To lock a sextant's arm, this block grips the frame's limb, and the arm's fine drive then pushes against it. With radii from the pivot and heights from the frame's face, the limb's edge is at radius 142, its faces at -1.5 and -6, and the arm's underside at +0.5; the drive housing has a pocket 20.7 mm wide out to radius 157.5 with its floor at -8.5, and inside radius 147.2 a gap 29 mm wide, open below. An M4 screw from below presses a shoe (4.6 mm head, 1.2 mm thick, 3.2 mm stem) on the limb with 625 N, while a 3.9 mm screw tip on the left and a 4.2 mm spring on the right, up to 22 N, act at radius 151.5, height -4.5, and shift the arm 3.2 mm each way. Salt air; 600 a year.

The clamping force should close within the block, so that locking doesn't lift the arm. That gives a C-shape, milled from brass bar, with a tongue reaching into the housing.

The upper jaw has only the 2 mm between limb and arm, so it is 1.95 mm thick and 22 mm wide. Its stress is 625 x 2.55/(22 x 1.95²/6) = 114 MPa. The lower jaw is 8 mm thick to hold the M4 thread. The mouth is curved to radius 142.05 mm, so over its width the block can't swivel on the limb.

The tongue is 14 mm wide, which leaves the drive its travel. A 2 mm rib on its end faces the housing's wall at 0.1 mm. A full flat end would swing its corners out to 157.51 mm at full travel and touch the wall. A 4.5 mm bore, 2 mm deep, seats the spring.

The part in OpenSCAD (millimetres):

```openscad
// Clamp block.

$fn = 96;

LIMB_OUT = 142;
LIMB_Z = -1.5;
SKIM = 0.05;
ARM_Z = 0.5;
SLOT_END = 157.5;
POCKET_Z = -8.5;
POCKET_R = 2;
FLOOR_START = 147.2;
DRIVE_Y = 151.5;
DRIVE_Z = -4.5;
SPRING_BORE = 4.5;
SPRING_SEAT = 2;
BLOCK_W = 14;
BLOCK_PLAY = 0.15;
BLOCK_TOP = ARM_Z - SKIM;
BLOCK_BOTTOM = -15.5;
BLOCK_FACE = LIMB_OUT + 0.05;  // the mouth follows the limb's edge, so the clamped block can't swivel
BLOCK_NOSE = 135;
BLOCK_WEB = FLOOR_START - 0.7;
BLOCK_END = SLOT_END - 0.1;
BLOCK_RIB = [2, 0.6];  // only this rib meets the housing's wall, so the arm can turn about the clamped block
JAW_W = 22;
JAW_START = 138.5;
CLAMP_Y = 139.5;
JAW_Z = -7.5;

w = BLOCK_W / 2;
tongue = POCKET_Z + BLOCK_PLAY;
eps = 0.01;

// Places children square to the arm at that radius, facing outward.
module across_housing(y) {
    translate([0, -y, 0]) rotate([90, 0, 0]) children();
}

module jaw() {
    side = [
        [JAW_START, BLOCK_TOP], [BLOCK_WEB, BLOCK_TOP],
        [BLOCK_WEB, BLOCK_BOTTOM], [BLOCK_NOSE, BLOCK_BOTTOM],
        [BLOCK_NOSE, JAW_Z], [JAW_START, JAW_Z]
    ];
    rotate([90, 0, 90])
        linear_extrude(JAW_W, center = true)
            polygon([for (p = side) [-p[0], p[1]]]);
}

module limb() {
    translate([0, 0, JAW_Z])
        cylinder(r = BLOCK_FACE, h = LIMB_Z - JAW_Z, $fn = 720);
}

module tail() {
    r = POCKET_R + 0.5;
    across_housing(BLOCK_WEB - eps)
        linear_extrude(BLOCK_END - BLOCK_WEB + eps)
            hull() {
                for (s = [-1, 1])
                    translate([s * (w - r), tongue + r]) circle(r);
                translate([-w, BLOCK_TOP - 1]) square([BLOCK_W, 1]);
            }
}

module rib_sides() {
    across_housing(BLOCK_END)
        for (s = [-1, 1])
            translate([s * (w + BLOCK_RIB[0] / 2), 0, -BLOCK_RIB[1]])
                linear_extrude(BLOCK_RIB[1] + eps)
                    square([BLOCK_W, -2 * BLOCK_BOTTOM + 2 * eps], center = true);
}

module clamp_hole() {
    translate([0, -CLAMP_Y, BLOCK_BOTTOM - eps])
        cylinder(d = 4, h = JAW_Z - BLOCK_BOTTOM + 2 * eps);
}

module spring_seat() {
    translate([w - SPRING_SEAT, -DRIVE_Y, DRIVE_Z])
        rotate([0, 90, 0])
            cylinder(d = SPRING_BORE, h = SPRING_SEAT + eps);
}

difference() {
    union() {
        jaw();
        tail();
    }
    limb();
    rib_sides();
    clamp_hole();
    spring_seat();
}
```
